Three of these gears, 120° apart on centres 18.28 mm from the axis, link a sun of 12 right-handed teeth, shifted +0.4, to a fixed ring of 108 left-handed teeth; normal module is 0.6, pressure angle 20° and helix 10°. Each turns at 675 rpm on thirteen needles, 2.5 × 9.8 mm, round an 8 mm pin, between carrier cheeks 12.2 mm apart, with a washer 16 mm across and 1 mm thick at each end. Each mesh carries 365 N at rated torque and 730 N in an emergency, in grease, for 20,000 hours. The drive must run smoothly, and 4,500 gears are needed a year.

The tooth count follows from the other two gears: (108 − 12)/2 = 48, left-handed to mesh with both. A shift of −0.4 matches the sun's +0.4 and keeps the centre distance. The tips come to 29.96 mm, which leaves 1.7 mm between neighbouring planets.

A face of 11 mm is just over one axial pitch of 10.9 mm, so the teeth hand over the load gradually.

The bore is itself the needles' outer raceway, so it needs a hard skin: 16MnCr5, turned, hobbed, case-hardened and then ground inside. At 13.005 mm it leaves 0.005 mm of play round pin and needles. The flanks go out for honing after hardening.

A recess 16.3 mm across and 0.5 deep in each face seats the washers. They then stand 0.5 mm proud and keep the gear's faces off the cheeks, with 0.2 mm of end play. Between raceway and tooth roots the rim is about 7 mm thick.

CAD program (FreeCAD, mm):

```python
"""Planet."""

import math

import FreeCAD as App
import Part
from FreeCAD import Vector

BREAK = 0.3  # chamfer on the blank's rims and the raceway's mouths
GAP = 0.5  # how far the tooth cut runs past each face
MODULE, PRESSURE_ANGLE, HELIX = 0.6, 20, 10
PLANET_TEETH = 48
SHIFT = 0.4  # plus on the sun, minus on planets and ring
THINNING = 0.015  # of every tooth; planets are picked in sets for 0.03 in a mesh: with the play of needles and input bearing, 7.6 arcmin at the output
FACE_WIDTH = 11  # one axial pitch
CROSS_MODULE = MODULE / math.cos(math.radians(HELIX))
PLANET_TIP_D = CROSS_MODULE * PLANET_TEETH + 2 * MODULE * (1 - SHIFT)
NEEDLE_D = 2.5
NEEDLE_PLAY = 0.005  # set by the needles' grade
WASHER_SEAT_D, WASHER_SEAT = 16.3, 0.5  # in each face of a planet
PIN_D = 8

ORIGIN, AXIS = Vector(0, 0, 0), Vector(0, 0, 1)


def polar(radius, degrees):
    return Vector(radius * math.cos(math.radians(degrees)), radius * math.sin(math.radians(degrees)), 0)


def lead(teeth):
    return math.pi * CROSS_MODULE * teeth / math.tan(math.radians(HELIX))


def half_tooth(teeth, shift, thinning, radius):
    """Half the angle that a tooth fills at a radius, in degrees; below the base circle the flank is radial."""
    pitch_r = CROSS_MODULE * teeth / 2
    slope = math.tan(math.radians(PRESSURE_ANGLE))
    cross_angle = math.atan(slope / math.cos(math.radians(HELIX)))
    roll = math.acos(min(pitch_r * math.cos(cross_angle) / radius, 1))
    thickness = CROSS_MODULE * (math.pi / 2 + 2 * shift * slope) - thinning
    return math.degrees(thickness / (2 * pitch_r) + math.tan(cross_angle) - cross_angle - math.tan(roll) + roll)


def gap_outline(teeth, shift, thinning, root_r, flank_r, tip_r):
    """The cross section of the gap on +X: involute from flank_r to tip_r, and a round root."""
    radii = [flank_r + (tip_r - flank_r) * k / 4 for k in range(5)]
    halves = [180 / teeth - half_tooth(teeth, shift, thinning, r) for r in radii]
    falling = [polar(r, -half) for r, half in zip(radii, halves)]
    rising = [polar(r, half) for r, half in zip(radii, halves)]
    falling_flank = Part.BSplineCurve()
    falling_flank.interpolate(falling)
    rising_flank = Part.BSplineCurve()
    rising_flank.interpolate(rising)
    return Part.Wire([
        falling_flank.toShape(),
        Part.Arc(falling[-1], polar(tip_r, 0), rising[-1]).toShape(),
        rising_flank.toShape(),
        Part.Arc(rising[0], polar(root_r, 0), falling[0]).toShape(),
    ])


def hobbed_gaps(teeth, shift, hand, start, end):
    """What the hob takes from a blank, gap by gap, with a tooth on +X at z = 0; hand 1 is right."""
    pitch_r = CROSS_MODULE * teeth / 2
    root_r, tip_r = pitch_r + MODULE * (shift - 1.25), pitch_r + MODULE * (shift + 1)
    outline = gap_outline(teeth, shift, THINNING, root_r, root_r + 0.35 * MODULE, tip_r + 0.1 * MODULE)
    helix = Part.makeHelix(lead(teeth), end - start, pitch_r, 0, hand < 0)
    gap = helix.makePipeShell([outline], True, True)
    gap.translate(Vector(0, 0, start))
    pitch = 360 / teeth
    turn = hand * 360 / lead(teeth) * start
    return [gap.rotated(ORIGIN, AXIS, turn + pitch * (k + 0.5)) for k in range(teeth)]


RACEWAY_D = PIN_D + 2 * NEEDLE_D + NEEDLE_PLAY
tip_r, seat_r, raceway_r = PLANET_TIP_D / 2, WASHER_SEAT_D / 2, RACEWAY_D / 2
half_section = [
    # outside
    (tip_r - BREAK, 0),
    (tip_r, BREAK),
    (tip_r, FACE_WIDTH - BREAK),
    (tip_r - BREAK, FACE_WIDTH),
    # bore
    (seat_r, FACE_WIDTH),
    (seat_r, FACE_WIDTH - WASHER_SEAT),
    (raceway_r + BREAK, FACE_WIDTH - WASHER_SEAT),
    (raceway_r, FACE_WIDTH - WASHER_SEAT - BREAK),
    (raceway_r, WASHER_SEAT + BREAK),
    (raceway_r + BREAK, WASHER_SEAT),
    (seat_r, WASHER_SEAT),
    (seat_r, 0),
]
points = [Vector(r, 0, z) for r, z in half_section]
blank = Part.Face(Part.makePolygon(points + points[:1])).revolve(ORIGIN, AXIS, 360)
blank.rotate(ORIGIN, AXIS, 180 / PLANET_TEETH)  # the seam meets both rims in a gap

gaps = hobbed_gaps(PLANET_TEETH, -SHIFT, -1, -GAP, FACE_WIDTH + GAP)
planet = blank.cut(gaps).removeSplitter()

result = planet
Part.show(result)
```
